- Carries the two cable sockets on the side of a robot's base. Datum: the centre of the screw pattern on the base's face, y up, z outward.
- Base face: 76 mm wide, from y = -40 to y = 32. M4 threads 10 mm deep at (±31, ±25). A cable pocket of 50 x 48 mm, corner radius 7 mm, 12 mm deep, in the middle.
- Power socket: 20 mm hole, 26 mm square flange, four M3 on a 20 mm square.
- Signal socket: 16 mm hole, 23 mm square flange, four M3 on a 17 mm square.
- Both flanges are 2.5 mm thick, with their own seals, and take M3 x 8 screws. The tails reach 10 mm inward, and the cables bend behind them.
- A foam seal, 1.5 mm thick, lies between block and base and works at 1 mm.
- IP67; plugs are pulled and knocked. 1,500 a year.

Sockets that people tug at need firm threads, so the block is milled from 6061-T6, tumbled and painted black. It measures 72 x 60 x 26 mm.

The front wall is 10 mm thick. The M3 screws reach 5.5 mm into it, and even the drill's tip stops about 1.2 mm short of the inside, so no thread opens a way for water. Behind the wall, a room 16 mm deep continues the base's pocket and gives the cables 28 mm in which to bend.

The sockets sit at x = -12 and x = 14, which leaves 1.5 mm between their flanges. The M4 heads are sunk 4.5 mm at the corners, beside the flanges.

Round the room runs a recess 3.2 mm wide and 1 mm deep for the seal. The block bears on metal outside it, and the screws can't overpress the foam.

The model, in build123d:

```python
"""Connector block."""

from build123d import *

GASKET_FITTED = 1
BLOCK_WIDTH = 72
BLOCK_HEIGHT = 60
BLOCK_DEPTH = 26
BLOCK_CORNER = 5
BLOCK_ROOM, BLOCK_ROOM_CORNER, BLOCK_WALL, BLOCK_SEAL = (50, 48), 7, 10, 3
SEAL_PLAY = 0.2  # round a gasket in its recess
BLOCK_SCREWS, BLOCK_COUNTERBORE, BLOCK_EDGE = (62, 50), (7.5, 4.5), 1
SOCKET_THREAD = 6.5
BLOCK_SOCKETS = {"Power socket": (-12, 20, 26, 20), "Signal socket": (14, 16, 23, 17)}  # x, bore, square flange, square of its four M3
THREAD = {2.5: (0.45, 2.9, 4.5, 2), 3: (0.5, 3.4, 5.5, 2.5), 4: (0.7, 4.5, 7, 3), 5: (0.8, 5.5, 8.5, 4), 6: (1, 6.6, 10, 5), 8: (1.25, 9, 13, 6)}


def bars(plane, spots, diameter, depth):
    """Round bars that go into a plane at the spots: holes, or bosses."""
    return [Solid.make_cylinder(diameter / 2, depth, Plane(plane.from_local_coords(s), z_dir=-plane.z_dir)) for s in spots]


def drill(plane, spots, diameter, depth):
    add(bars(plane, spots, diameter, depth), mode=Mode.SUBTRACT)


def tap_drill(m):
    return round(m - THREAD[m][0], 2)


def tap(plane, spots, m, depth):
    """Blind threads; the drill goes three pitches further."""
    drill(plane, spots, m, depth)
    drill(plane, spots, tap_drill(m), depth + 3 * THREAD[m][0])


def socket_screws(name):
    x, _, _, square = BLOCK_SOCKETS[name]
    return [(x + sx * square / 2, sy * square / 2) for sx in (-1, 1) for sy in (-1, 1)]


def block_screws():
    return [(sx * BLOCK_SCREWS[0] / 2, sy * BLOCK_SCREWS[1] / 2) for sx in (-1, 1) for sy in (-1, 1)]


def round_the_room(margin):
    """Width, height and corner of an outline at a margin round the cables' room."""
    return BLOCK_ROOM[0] + 2 * margin, BLOCK_ROOM[1] + 2 * margin, BLOCK_ROOM_CORNER + margin


def block_room(margin=0.0):
    with BuildSketch() as room:
        RectangleRounded(*round_the_room(margin))
    return room.sketch


def block_face():
    with BuildSketch() as face:
        RectangleRounded(BLOCK_WIDTH, BLOCK_HEIGHT, BLOCK_CORNER)
        with Locations(*block_screws()):
            Circle(THREAD[4][1] / 2, mode=Mode.SUBTRACT)
    return face.sketch


face, room, recess, top = block_face(), block_room(), block_room(BLOCK_SEAL + SEAL_PLAY), Plane.XY.offset(BLOCK_DEPTH)
with BuildPart() as block:
    extrude(face, BLOCK_DEPTH)
    chamfer(block.faces().sort_by(Axis.Z)[-1].outer_wire().edges(), BLOCK_EDGE)
    extrude(room, BLOCK_DEPTH - BLOCK_WALL, mode=Mode.SUBTRACT)
    extrude(recess, GASKET_FITTED, mode=Mode.SUBTRACT)  # the block bears on metal round the gasket
    drill(top, block_screws(), *BLOCK_COUNTERBORE)
    for name, (x, bore, _, _) in BLOCK_SOCKETS.items():
        drill(top, [(x, 0)], bore, BLOCK_WALL)
        tap(top, socket_screws(name), 3, SOCKET_THREAD)

result = block.part
```
